This is the body of an air-driven vacuum pump on a robot gripper, 6,000 a year: an airtight chamber at 75 kPa of vacuum round an ejector cartridge, open to a port block above. Measured from the exhaust face (y = 0), underside (z = 0) and centreline, the 18 mm cartridge slides in along z = 16.5, with a 21.8 mm collar and a 19.5 × 1.5 O-ring at the face, up to a 15.5 mm brass inlet bush at y = 84.5 to 101.5; M4 screws from the gripper plate enter at x ±12, y 34 and 64; the 36 × 96 mm port block sits at z = 33 on M3 × 30 screws from below at x ±13.6, y 11.5 and 87.5, with 2.7 mm locating slots at y 8 and 90.5; and the silencer has M2.5 screws at x ±13.5, z 7 and 26, with 2.7 mm dowels midway. A hand pushes the silencer down with 150 N, 41 mm out.

Four interfaces need metal threads or clamping, and the rest is a thin-walled box. So it is injection moulded in PA6-GF30 round the brass bush, eight closed threaded inserts and four screw sleeves. The M3 preload runs through the 24 mm sleeves and cannot creep away.

The chamber is 28 × 67 mm with a 3 mm floor. Its side walls are 4 mm, because their tops carry a seal groove 2 mm wide and 1.15 mm deep, which squeezes a 1.5 mm cord by 23 %. Ribs brace these walls against the vacuum. Two rails on the floor lead the cartridge to the bush.

The bore tapers from 20 mm to 18.5 mm, so its long core draws and the cartridge still passes. A 22.1 mm mouth, 4.8 mm deep, houses the O-ring. Pockets from above and below keep the ends from becoming solid lumps. Two tongues on top locate the port block. Behind the block an end wall rises 9 mm, with a trough in it.

CAD program (CadQuery, mm):

```python
"""Housing."""

from math import radians, tan
import cadquery as cq

WALL = 2.5
RIB = 2
DRAFT = 0.5
POCKET_DRAFT = 1
CORNER_R = 0.6  # inside corners
LEAD_IN, HOLE_LEAD_IN = 0.4, 0.3
LONG_LEAD_IN = 1  # at the step behind the bore's mouth, which the cartridge meets blind
LONG_PLAY = 0.5  # between features that lie far apart on a moulding
GLAND_W = 2
FACE_GLAND_DEPTH = 1.15
GLAND_R = 0.3
WIDTH = 36
HOUSING_L = 101.5
HOUSING_H = 33
AXIS_Z = HOUSING_H / 2
EDGE_R = 1
LUG_H = 9
TROUGH_R, TROUGH_DEPTH = 11, 7
PANEL_DEPTH = 2.5
CHAMBER_WALL, FLOOR_T = 4, 3  # the wall's top holds the groove of the module's seal
CHAMBER_FROM, CHAMBER_TO = 16, 83
CHAMBER_R, FLOOR_R = 7, 2
CHAMBER_W = WIDTH - 2 * CHAMBER_WALL
CHAMBER_L = CHAMBER_TO - CHAMBER_FROM
CHAMBER_Y = (CHAMBER_FROM + CHAMBER_TO) / 2
SEAL_OFFSET = CHAMBER_WALL / 2  # from the chamber's rim to the middle of the groove
RAIL_X, RAIL_H = 7, 10  # two rails carry the cartridge from end to end of the chamber
BUTTRESS = 2.5  # ribs that brace the side walls against the vacuum
BORE_D = 20
MOUTH_D, MOUTH_DEPTH, STEP_CHAMFER = 22.1, 4.8, 0.5  # gland of the holder's seal
BORE_BOSS_D, BUSH_BOSS_D, POST_D = 26, 20.5, 8
POCKET_R, SHELF_DEPTH = 1, 3
TONGUE_W, TONGUE_L, TONGUE_H, TONGUE_YS = 2.4, 6, 2, (8, 90.5)  # they locate the module and take 20 N m from a G1/2 fitting
DOWEL_D = 2.7
DOWEL_HOLE_DEPTH = 8
ANCHOR_W, ANCHOR_DEPTH = 1.2, 0.4
MOUNT_X, MOUNT_YS = 12, (34, 64)
MOUNT_INSERT_D = 6.3
MOUNT_INSERT_L = 9.5
MODULE_SCREW_X, MODULE_SCREW_YS = 13.6, (11.5, 87.5)
MODULE_SLEEVE_D = 5
MODULE_SLEEVE_L = 24
SLEEVE_HEAD_D, MODULE_SLEEVE_HEAD_T = 6, 1
SCREW_SEAT_Z = HOUSING_H - MODULE_SLEEVE_L
FLANGE_SCREW_X = 13.5
FLANGE_SCREW_Z = 9.5
FLANGE_INSERT_D = 4.5
FLANGE_INSERT_L = 7
MODULE_L = 96
BUSH_D, BUSH_L = 15.5, 17
BUSH_GROOVE_D, BUSH_GROOVE_W, BUSH_GROOVE_Z = 13.5, 2, 4
BUSH_Y = HOUSING_L - BUSH_L
SLEEVE_LEAD_L = 1
MODULE_SCREWS = [(side * MODULE_SCREW_X, y) for y in MODULE_SCREW_YS for side in (-1, 1)]
FLANGE_SCREWS = [(side * FLANGE_SCREW_X, level * FLANGE_SCREW_Z) for level in (1, -1) for side in (-1, 1)]
DOWELS = [(side * FLANGE_SCREW_X, 0) for side in (-1, 1)]
MOUNTS = [(side * MOUNT_X, y) for y in MOUNT_YS for side in (-1, 1)]


def lean(depth, angle=DRAFT):
    """How far a drafted wall leans over that depth."""
    return depth * tan(radians(angle))


def downstream(y, x=0, z=0):
    """A place beside the pump's axis whose z points along the flow."""
    return cq.Location((x, y, AXIS_Z + z), (90, 0, 0))


def upstream(y, x=0, z=0):
    """A place beside the pump's axis whose z points against the flow."""
    return cq.Location((x, y, AXIS_Z + z), (-90, 0, 0))


def placed(body, *places):
    """Copies of a body at those places."""
    return cq.Workplane(obj=cq.Compound.makeCompound([body.val().moved(place) for place in places]))


def rounded_rectangle(width, length, radius):
    """A rectangle with round corners."""
    return cq.Sketch().rect(width, length).vertices().fillet(radius)


def turned(*corners):
    """A round feature along z, from the (diameter, z) corners of its half section."""
    return cq.Workplane("XZ").polyline([(d / 2, z) for d, z in corners]).close().revolve(360, (0, 0, 0), (0, 1, 0))


def ring(inner, outer, start, end):
    """A groove or collar round z."""
    return cq.Workplane("XY", origin=(0, 0, start)).circle(outer / 2).circle(inner / 2).extrude(end - start)


def anchored(d, length):
    """The outside of a moulded-in insert, from z = 0 to its length."""
    blank = cq.Workplane("XY").circle(d / 2).extrude(length)
    for z in (length / 3, 2 * length / 3):
        blank = blank.cut(ring(d - 2 * ANCHOR_DEPTH, d, z - ANCHOR_W / 2, z + ANCHOR_W / 2))
    return blank


def cored_hole(d, depth):
    """A blind moulded hole along z, with draft and a lead-in."""
    hole = turned((0, 0), (d + 2 * HOLE_LEAD_IN, 0), (d, HOLE_LEAD_IN), (d - 2 * lean(depth), depth), (0, depth))
    return hole.faces(">Z").edges().fillet(GLAND_R)


def vacuum_chamber():
    """The room round the cartridge, open toward the module."""
    return (
        cq.Workplane("XY", origin=(0, CHAMBER_Y, HOUSING_H))
        .placeSketch(rounded_rectangle(CHAMBER_W, CHAMBER_L, CHAMBER_R))
        .extrude(FLOOR_T - HOUSING_H, taper=DRAFT)
        .faces("<Z").edges().fillet(FLOOR_R)
    )


def cartridge_bore():
    """The long drafted bore, from the exhaust face to the inlet bush."""
    bore = cq.Workplane(obj=cq.Solid.makeCone(BORE_D / 2, BORE_D / 2 - lean(BUSH_Y), BUSH_Y))
    return placed(bore, upstream(0))


def bore_mouth():
    """The gland of the holder's seal, with a lead-in at its mouth and at its step."""
    step_d = BORE_D + 2 * STEP_CHAMFER
    mouth = turned((0, 0), (MOUTH_D + 2 * LEAD_IN, 0), (MOUTH_D, SLEEVE_LEAD_L), (MOUTH_D - 2 * lean(MOUTH_DEPTH), MOUTH_DEPTH), (step_d, MOUTH_DEPTH),
                   (step_d - 2 * LONG_LEAD_IN, MOUTH_DEPTH + 2 * LONG_LEAD_IN), (0, MOUTH_DEPTH + 2 * LONG_LEAD_IN))
    return mouth.edges(cq.selectors.RadiusNthSelector(2)).fillet(GLAND_R)  # the gland's inner corner


def end_pockets():
    """The pockets that keep the walls even at both ends of the housing, from above and below."""
    post_x, side_x, to_web = MODULE_SCREW_X - POST_D / 2, WIDTH / 2 - WALL, AXIS_Z - WALL / 2
    front_post, back_post = MODULE_SCREW_YS
    pockets = [(post_x, WALL, CHAMBER_FROM - CHAMBER_WALL, to_web), (side_x, WALL, front_post - POST_D / 2 - CORNER_R, SHELF_DEPTH),
               (post_x, CHAMBER_TO + CHAMBER_WALL, MODULE_L, to_web), (side_x, back_post + POST_D / 2 + CORNER_R, MODULE_L, to_web)]
    rooms = cq.Workplane("XY")
    for outer, start, end, depth in pockets:
        rooms = rooms.union(
            cq.Workplane("XY", origin=(0, (start + end) / 2, 0))
            .placeSketch(rounded_rectangle(2 * outer, end - start, POCKET_R))
            .extrude(depth, taper=POCKET_DRAFT)
            .faces(">Z").edges().fillet(CORNER_R)
        )
    root = WALL / 2 + lean(AXIS_Z, POCKET_DRAFT)
    centre_rib = (
        cq.Workplane("XZ")
        .polyline([(-WALL / 2, 0), (WALL / 2, 0), (root, AXIS_Z), (-root, AXIS_Z)]).close()
        .extrude(-HOUSING_L)
    )
    bore_boss = cq.Workplane("XZ", origin=(0, 0, AXIS_Z)).circle(BORE_BOSS_D / 2).extrude(-CHAMBER_FROM)
    bush_boss = cq.Workplane("XZ", origin=(0, CHAMBER_TO, AXIS_Z)).circle(BUSH_BOSS_D / 2).extrude(CHAMBER_TO - HOUSING_L)
    rooms = rooms.cut(centre_rib).cut(bore_boss).cut(bush_boss)
    return rooms.union(rooms.mirror("XY", (0, 0, AXIS_Z)))


def seal_line(grow=0):
    """The middle line of the groove for the module's seal, or a line that much further out."""
    out = SEAL_OFFSET + grow
    return rounded_rectangle(CHAMBER_W + 2 * out, CHAMBER_L + 2 * out, CHAMBER_R + out)


def bush_blank():
    """The inlet bush's outside: knurled, with a groove that anchors it in the housing."""
    blank = cq.Workplane("XY").circle(BUSH_D / 2).extrude(BUSH_L)
    return blank.cut(ring(BUSH_GROOVE_D, BUSH_D, BUSH_GROOVE_Z, BUSH_GROOVE_Z + BUSH_GROOVE_W))


foot, lug_y, lug_top = WIDTH / 2 - lean(HOUSING_H), MODULE_L + LONG_PLAY, HOUSING_H + LUG_H
trough_z = lug_top - TROUGH_DEPTH + TROUGH_R
housing = (
    cq.Workplane("XZ")
    .polyline([(-foot, 0), (foot, 0), (WIDTH / 2, HOUSING_H), (-WIDTH / 2, HOUSING_H)]).close()
    .extrude(-HOUSING_L)
    .edges("|Y and <Z").fillet(EDGE_R)
)

# End wall with two lugs and the trough between them
inset = lean(LUG_H, POCKET_DRAFT)
lugs = (
    cq.Workplane("XY", origin=(0, HOUSING_L, HOUSING_H))
    .rect(WIDTH, lug_y - HOUSING_L, centered=(True, False))
    .workplane(offset=LUG_H)
    .rect(WIDTH - 2 * inset, lug_y - HOUSING_L + inset, centered=(True, False))
    .loft(ruled=True)
)
trough = cq.Workplane("XZ", origin=(0, 0, trough_z)).circle(TROUGH_R).extrude(-HOUSING_L)
housing = housing.union(lugs).cut(trough)

# Sunk panel round the inlet
panel = (
    cq.Workplane("XZ", origin=(0, HOUSING_L, lug_top / 2))
    .rect(WIDTH - 2 * WALL, lug_top - 2 * WALL)
    .extrude(PANEL_DEPTH)
    .cut(cq.Workplane("XZ", origin=(0, HOUSING_L, trough_z)).circle(TROUGH_R + WALL).extrude(PANEL_DEPTH))
    .edges("|Y").fillet(POCKET_R)
    .cut(cq.Workplane("XZ", origin=(0, HOUSING_L, AXIS_Z)).circle(BUSH_BOSS_D / 2).extrude(PANEL_DEPTH))
    .faces("<Y").edges().fillet(CORNER_R)
)
housing = housing.cut(panel)

# Vacuum chamber, with the cartridge's rails, the mounting bosses and ribs that brace the walls
rails = (
    cq.Workplane("XY")
    .pushPoints([(side * RAIL_X, CHAMBER_Y) for side in (-1, 1)])
    .rect(RIB + 2 * lean(RAIL_H, POCKET_DRAFT), CHAMBER_L + CHAMBER_WALL)
    .extrude(RAIL_H, taper=POCKET_DRAFT)
)
boss_r, boss_h = MOUNT_INSERT_D / 2 + RIB, MOUNT_INSERT_L + RIB
boss = cq.Workplane(obj=cq.Solid.makeCone(boss_r + lean(boss_h, POCKET_DRAFT), boss_r, boss_h))
mounts = [cq.Location((x, y, 0)) for x, y in MOUNTS]
buttresses = (
    cq.Workplane("XY")
    .pushPoints([(side * (CHAMBER_W + RIB - BUTTRESS) / 2, y) for y in MOUNT_YS for side in (-1, 1)])
    .rect(BUTTRESS + RIB, RIB + 2 * lean(HOUSING_H))
    .extrude(HOUSING_H, taper=DRAFT)
)
housing = (
    housing.cut(vacuum_chamber())
    .union(rails)
    .union(placed(boss, *mounts))
    .union(buttresses)
    .cut(placed(anchored(MOUNT_INSERT_D, MOUNT_INSERT_L), *mounts))
    .cut(end_pockets())
)

# Groove of the module's seal
rim = cq.Workplane("XY", origin=(0, CHAMBER_Y, HOUSING_H))
groove = (
    rim.placeSketch(seal_line(GLAND_W / 2)).extrude(-FACE_GLAND_DEPTH)
    .cut(rim.placeSketch(seal_line(-GLAND_W / 2)).extrude(-FACE_GLAND_DEPTH))
)
housing = housing.cut(groove)

# Cartridge bore, the gland of the holder's seal and the room of the inlet bush
housing = (
    housing.cut(cartridge_bore())
    .cut(placed(bore_mouth(), upstream(0)))
    .cut(placed(bush_blank(), downstream(HOUSING_L)))
)

# Rooms of the flange's inserts, and holes for its dowels
housing = (
    housing.cut(placed(anchored(FLANGE_INSERT_D, FLANGE_INSERT_L), *[upstream(0, x, z) for x, z in FLANGE_SCREWS]))
    .cut(placed(cored_hole(DOWEL_D + LONG_PLAY, DOWEL_HOLE_DEPTH), *[upstream(0, x, z) for x, z in DOWELS]))
)

# Sleeves and heads of the module's screws, and its locating tongues
seats = cq.Workplane("XY", origin=(0, 0, SCREW_SEAT_Z)).pushPoints(MODULE_SCREWS)
head_room = cq.Workplane(obj=cq.Solid.makeCone(SLEEVE_HEAD_D / 2 + lean(SCREW_SEAT_Z), SLEEVE_HEAD_D / 2, SCREW_SEAT_Z))
tongues = (
    cq.Workplane("XY", origin=(0, 0, HOUSING_H))
    .pushPoints([(0, y) for y in TONGUE_YS])
    .slot2D(TONGUE_L, TONGUE_W, 90)
    .extrude(TONGUE_H)
    .faces(">Z").edges().chamfer(LEAD_IN)
)
housing = (
    housing.cut(seats.circle(MODULE_SLEEVE_D / 2).extrude(MODULE_SLEEVE_L))
    .cut(seats.circle(SLEEVE_HEAD_D / 2).extrude(MODULE_SLEEVE_HEAD_T, combine=False))
    .cut(placed(head_room, *[cq.Location((x, y, 0)) for x, y in MODULE_SCREWS]))
    .union(tongues)
)

result = housing
```
